- Carries the middle stage of a two-belt reduction that turns a carousel.
- Datum: the inner end of a 40 mm long bearing housing; positions run outward along the axis.
- Two ball bearings, bore 12 mm, sit at 0 to 8 and 32 to 40 mm, with a loose sleeve between their inner rings.
- A 3 mm spacer ring follows, then two pulleys with 8 mm bores. The 60-tooth pulley is centred at 46.5 mm with its grub screw at 54.5 mm. The 20-tooth pulley is centred at 72.5 mm with its grub screw at 63 mm, and ends at 78.5 mm.
- The bearings go on from the outer end.
- Torque: up to 1.26 N·m with the motor stalled. Belt load on the outer pulley: 200 N, pretension included.
- About 25 rev/min, indoors.
- 1,000 a year.

All the diameters share one axis, so the shaft is turned between collet and centre. The steel is 17-4 PH stainless, bought in condition H1150: it needs no plating, which would upset the fits, and no hardening after turning. It cuts more slowly than free-cutting 303, which is too weak for the step below.

The bearing journal is 12.005 mm, a light press fit. A 15 mm head, 4 mm long, stops the first bearing. At 39 mm, just inside the second bearing, the shaft drops to 7.98 mm, so both pulleys slide on.

That step is the critical section. Its 1 mm radius runs out at 40 mm, and the outer belt pulls 32.5 mm beyond that: 200 N × 32.5 mm / 50 mm³ gives about 130 MPa. That is far below the steel's yield of roughly 725 MPa, but the pull keeps its direction while the shaft turns, so the stress reverses every turn, and a million turns take under 700 hours. Fatigue decides.

A sharp inner corner in 303 would fail that test: even with a tool's 0.2 mm nose radius it raises the stress about 1.8 times, to 234 MPa, against a fatigue limit of roughly 200 MPa for turned 303. With the 1 mm radius the corner sees about 1.5 × 130 = 195 MPa. That would leave 303 almost nothing in hand, but the limit of 17-4 PH in condition H1150 is over 300 MPa. The step lies 1 mm inside the bearing so that the radius ends where the spacer ring begins; the bearing still sits on 6.5 mm of full journal.

One milled flat, from 50.5 to 67.5 mm, serves both grub screws. It lies 3.5 mm from the axis, so the screws bear on a face and any burr stays below the pulley bores. The shaft ends at 79.5 mm, 1 mm past the outer pulley, with a chamfer to lead the pulleys on.

The model, in FreeCAD:

```python
"""Layshaft."""

import math
import FreeCAD as App
import Part
from FreeCAD import Vector

SLIP = 0.02
PLATE = 8
BULKHEAD = 596
OUTSIDE = BULKHEAD + PLATE
HOUSING_L = 40
JOURNAL = 12.005 / 2
SHIM = 3
FLAT = 0.5
STEP_R = 1  # at the step from journal to pulleys; it runs out where the spacer ring begins
FIRST_PLANE, SECOND_PLANE = OUTSIDE + SHIM + 3.5, OUTSIDE + 32.5
LAYSHAFT_FLAT = (HOUSING_L + FIRST_PLANE + 4 - OUTSIDE, HOUSING_L + SECOND_PLANE - 5 - OUTSIDE)


def block(x0, x1, y0, y1, z0, z1):
    return Part.makeBox(x1 - x0, y1 - y0, z1 - z0, Vector(x0, y0, z0))


def line(points):
    """Straight edges through points (radius, z)."""
    return Part.makePolygon([Vector(r, 0, z) for r, z in points]).Edges


end, slide = HOUSING_L + SECOND_PLANE - OUTSIDE + 7, (8 - SLIP) / 2
step = HOUSING_L - STEP_R
bend = STEP_R * (1 - math.sqrt(0.5))

# 17-4 PH, condition H1150: the step is loaded in reversed bending
journal = line([(0, -4), (7.5, -4), (7.5, 0), (JOURNAL, 0), (JOURNAL, step - 0.5), (JOURNAL - 0.5, step), (slide + STEP_R, step)])
fillet = Part.Arc(Vector(slide + STEP_R, 0, step), Vector(slide + bend, 0, step + bend), Vector(slide, 0, step + STEP_R)).toShape()
pulleys = line([(slide, step + STEP_R), (slide, end - 0.5), (slide - 0.5, end), (0, end), (0, -4)])
profile = Part.Face(Part.Wire(journal + [fillet] + pulleys))
shaft = profile.revolve(Vector(0, 0, 0), Vector(0, 0, 1), 360)
shaft = shaft.cut(block(-4, 4, 4 - FLAT, 5, *LAYSHAFT_FLAT))

result = shaft
Part.show(result)
```
